A turntable's spindle and guide posts stand on a cabinet deck of 1.5 mm stainless sheet. We need a beam under that deck, from side wall to side wall, to carry them.

Datum is the table's axis at the deck's underside, x toward the side walls. The walls' inner faces are at x = ±198.5 mm, and deck and walls meet in a fold of 1.5 mm inside radius. Studs on the deck bring in the load at (±30, ±52) and (±76, ±44). A gearhead, 80 mm square with 8 mm corners, passes up through the beam, centred at x = −13.

Underneath, M4 studs for the electrics are welded on at x = 39 and 169, y = ±40. A 6 mm wire loom is tied along the front (−y) at x = −65 and 0.

Allow 600 N downward at the middle, and 56 N m of tilt. 300 a year.

The beam has to be stiff although its middle is cut out for the gearhead. I fold a channel from 2 mm stainless 304, which welds to deck and walls. It is 136 mm wide with 28 mm flanges. The window is 82 mm square, 1 mm clear of the gearhead all round, and leaves a 27 mm strip on either side under the studs at y = ±52.

The weakest section lies at the window and a tie slot, with a modulus of about 730 mm³. Without help from the deck it sees (600 × 397 / 4 + 56,000 / 2) / 730 = 120 MPa when the tilt is toward a side wall.

Tilt toward the front is worse, as it bears on the front flange. The flanges' middles are 134 mm apart, so the front side takes 600 / 2 + 56,000 / 134 = 718 N. This comes in at the studs at x = ±30, 168.5 mm from the walls. That side alone has a modulus of about 330 mm³ at the tie slot, and sees 718 / 2 × 168.5 / 330 = 183 MPa. 304 yields at about 200, so the beam holds, but with little to spare.

The flanges end 0.3 mm from each wall, close enough to weld. The web and the top 5 mm of the flanges stop 5 mm shorter, or they would hit the deck's folds.

Two 7 x 3 mm slots in the front flange take the cable ties.

The part in FreeCAD (millimetres):

```python
"""Cross member. A channel from wall to wall under the deck, which carries spindle and guide posts. Its top lies on z = 0."""

import FreeCAD as App
import Part
from FreeCAD import Vector

CABINET_W = 400
CABINET_T = 1.5
MEMBER_W, MEMBER_H, MEMBER_T = 136, 28, 2  # cross member under the deck
MEMBER_GAP, MEMBER_NOTCH = 0.3, 5  # its flanges reach the side walls; its web stays clear of the deck's folds
DRIVE_PLAY = 1  # all round the gearhead, in deck and cross member
FRAME_W = 80
FRAME_R = 8
GEAR_OFFSET = 13
TIE_XS, TIE_BRIDGE, TIE_SLOT_L, TIE_SLOT_W = (-65, 0), 5, 7, 3  # slots for cable ties in the cross member's front flange
WALL_IN = CABINET_W / 2 - CABINET_T
MEMBER_L = 2 * (WALL_IN - MEMBER_GAP)
TIE_DROP = MEMBER_H - TIE_BRIDGE - TIE_SLOT_W / 2  # of the slots, under the cross member's top


def channel(length, width, height, t):
    """A sheet with both edges folded down, at an inside radius of one thickness. Its top lies on z = 0."""

    def block(w, h, r):
        box = Part.makeBox(length, w, h, Vector(-length / 2, -w / 2, -height))
        top_edges = [e for e in box.Edges if abs(e.CenterOfMass.x) < 0.01 and e.CenterOfMass.z > -height / 2]
        return box.makeFillet(r, top_edges)

    return block(width, height, 2 * t).cut(block(width - 2 * t, height - t, t))


def drive_window():
    """The gearhead reaches through deck and cross member to its seat on the bearing housing."""
    side = FRAME_W + 2 * DRIVE_PLAY
    box = Part.makeBox(side, side, MEMBER_T, Vector(-GEAR_OFFSET - side / 2, -side / 2, -MEMBER_T))
    upright = [e for e in box.Edges if abs(e.CenterOfMass.z + MEMBER_T / 2) < 0.01]
    return box.makeFillet(FRAME_R + DRIVE_PLAY, upright)


def tie_slot(x):
    """A slot through the front flange."""
    y, z = -MEMBER_W / 2, -TIE_DROP
    r = TIE_SLOT_W / 2
    a = TIE_SLOT_L / 2 - r
    outline = Part.Wire([
        Part.Arc(Vector(x + a, y, z + r), Vector(x + a + r, y, z), Vector(x + a, y, z - r)).toShape(),
        Part.LineSegment(Vector(x + a, y, z - r), Vector(x - a, y, z - r)).toShape(),
        Part.Arc(Vector(x - a, y, z - r), Vector(x - a - r, y, z), Vector(x - a, y, z + r)).toShape(),
        Part.LineSegment(Vector(x - a, y, z + r), Vector(x + a, y, z + r)).toShape(),
    ])
    return Part.Face(outline).extrude(Vector(0, MEMBER_T, 0))


member = channel(MEMBER_L, MEMBER_W, MEMBER_H, MEMBER_T)
for x in (-MEMBER_L / 2, MEMBER_L / 2):
    corner = Vector(x - MEMBER_NOTCH, -MEMBER_W / 2, -MEMBER_NOTCH)
    member = member.cut(Part.makeBox(2 * MEMBER_NOTCH, MEMBER_W, 2 * MEMBER_NOTCH, corner))
member = member.cut(drive_window())
for x in TIE_XS:
    member = member.cut(tie_slot(x))

result = member.removeSplitter()
Part.show(result)
```
